Four leads to a robot's wrist motors are unplugged by hand under a hood, and this panel holds their sockets. The datum is the axis on which the leads run away from it; a circle of 30 mm radius must stay free round that axis, and the hood's inside is at 69 mm radius. Two standoffs with M5 threads stand at 50 mm radius, at -28° and -56°. A motor fills the space beyond 45 mm from the axis at 180°. The sockets have M14 threads and nuts 20 mm across flats; the plugs are 18 mm thick and take about 30 N to push in. The sockets' metal shells have to be earthed through the panel and standoffs. 400 a year.

The free space is a curved band between the leads and the hood, so the panel is an arc: 26 mm wide about a 50 mm radius, from 37 to 63 mm. It runs from the standoffs to 90°, well away from the motor.

The sockets sit at 0, 30, 60 and 90°. That spaces them 2 x 50 x sin 15° = 25.9 mm, which leaves 7.9 mm between plugs for fingertips and 2.8 mm between the corners of the nuts.

Earthing rules out paint and plastic. Mild steel, laser cut, tumbled and only blackened, lets the shells make contact.

The farthest socket overhangs most. Pushing with 30 N there bends the 3 mm sheet beside the 0° hole with 30 x 50 / (11.5 x 3² / 6) = 87 MPa. Some twist comes on top, but the total stays well under the steel's 235 MPa.

CAD program (build123d, mm):

```python
"""Plug panel."""

import math
from collections import namedtuple
from build123d import *

CENTRE = [(0, 0)]
Holes = namedtuple("Holes", "plane points d depth kind sunk pitch", defaults=("drill", 0, None))


def polar(radius, angle):
    return radius * math.cos(math.radians(angle)), radius * math.sin(math.radians(angle))


CLEAR = {3: 3.4, 4: 4.5, 5: 5.5, 6: 6.6, 8: 9, 10: 11, 12: 13.5, 16: 18}
PLUG_PANEL_R, PLUG_PANEL_W, PLUG_PANEL_T, PLUG_ANGLES, PANEL_POST_ANGLES = 50, 26, 3, (90, 60, 30, 0), (-28, -56)
WRIST_SOCKETS_AT, PANEL_POSTS_AT = ([polar(PLUG_PANEL_R, turn) for turn in turns] for turns in (PLUG_ANGLES, PANEL_POST_ANGLES))
PANEL_POST = (8, 80, 7)  # across flats, height, stud
PANEL_POST_THREAD = Holes(Plane.XY.offset(PANEL_POST[1]), CENTRE, 5, 10, "tap")
WRIST_SOCKET = (14, 8, 16)


def pierce(d, points=CENTRE, plane=Plane.XY):
    """Holes right through."""
    with Locations(*[plane.location * Pos(x, y) for x, y in points]):
        Hole(d / 2)


with BuildPart() as panel:
    with BuildSketch():
        with BuildLine(mode=Mode.PRIVATE) as middle:
            CenterArc((0, 0), PLUG_PANEL_R, PANEL_POST_ANGLES[-1], PLUG_ANGLES[0] - PANEL_POST_ANGLES[-1])
        SlotArc(middle.wire(), PLUG_PANEL_W)
    extrude(amount=PLUG_PANEL_T)
    pierce(WRIST_SOCKET[0] + 0.5, WRIST_SOCKETS_AT)
    pierce(CLEAR[PANEL_POST_THREAD.d], PANEL_POSTS_AT)

result = panel.part
```
